A battery cartridge hangs through an opening in a robot's deck, and rain must not get past it. Please design the seal between its flange and the deck.

Datum: the front left corner of the cartridge in plan, x to the rear, y to the right. The cartridge is 311 mm (x) by 72 mm (y). A pod stands out 27.5 mm from its left side between x = 15 and 93. Its corners have 2 mm radii. The flange runs 5 mm beyond the cartridge all round; the deck opening is 0.5 mm larger than the cartridge all round.

Two feet, 12 mm across, at (155, -14.5) and (155, 83.5), stop the flange exactly 2 mm above the deck. Thumb screws at the feet pull it down. Fingers and the plastic flange allow about 300 N for the whole seal. The battery is changed often. We need 60 a year.

The gap is fixed at 2 mm and the force is small, so the material decides. Solid rubber would need far more than 300 N, and the flange would lift at its ends, some 155 mm from the screws. I take closed-cell EPDM sponge, which keeps water out of its own body and still presses where the flange gives a little.

It is cut 3 mm thick and squeezed by a third. The band follows the cartridge and its pod, from 0.1 mm outside the wall to the flange's edge, so it is 4.9 mm wide and finds its own place on the cartridge. It clears the right-hand foot by 0.5 mm. The deck's opening leaves 4.5 mm of that width to squeeze. At roughly 65 kPa, over 840 mm round, this asks for about 250 N.

I laser-cut it in one piece from sheet. There is no joint to leak, and 60 a year don't pay for a cutting die.

The model, in OpenSCAD:

```openscad
// Hatch gasket, as cut. The cartridge's front left corner is at x = -15, y = 38.5; z = 0 is the deck's top.

$fn = 96;

PACK_AT = [140.5, 74.5];
PACK_SIZE = [311, 72];
POD_XS = [0, 78];
POD_Y = 11;
PACK_FLANGE = 5;
HATCH_FREE = 3;

module outline(points, r) {
    offset(r = -r) offset(r = 2 * r) offset(delta = -r) polygon(points);
}

// The battery pack's plan with its pod, grown by so much.
module pack_outline(grow) {
    low = PACK_AT - PACK_SIZE / 2;
    high = PACK_AT + PACK_SIZE / 2;
    x0 = low.x - grow;
    x1 = high.x + grow;
    y0 = low.y - grow;
    y1 = high.y + grow;
    left = POD_XS[0] - grow;
    right = POD_XS[1] + grow;
    near = POD_Y - grow;
    outline([
        [x0, y0], [left, y0], [left, near], [right, near],
        [right, y0], [x1, y0], [x1, y1], [x0, y1]
    ], 2);
}

module hatch_gasket() {
    linear_extrude(HATCH_FREE)
        difference() {
            pack_outline(PACK_FLANGE);
            pack_outline(0.1);
        }
}

hatch_gasket();
```
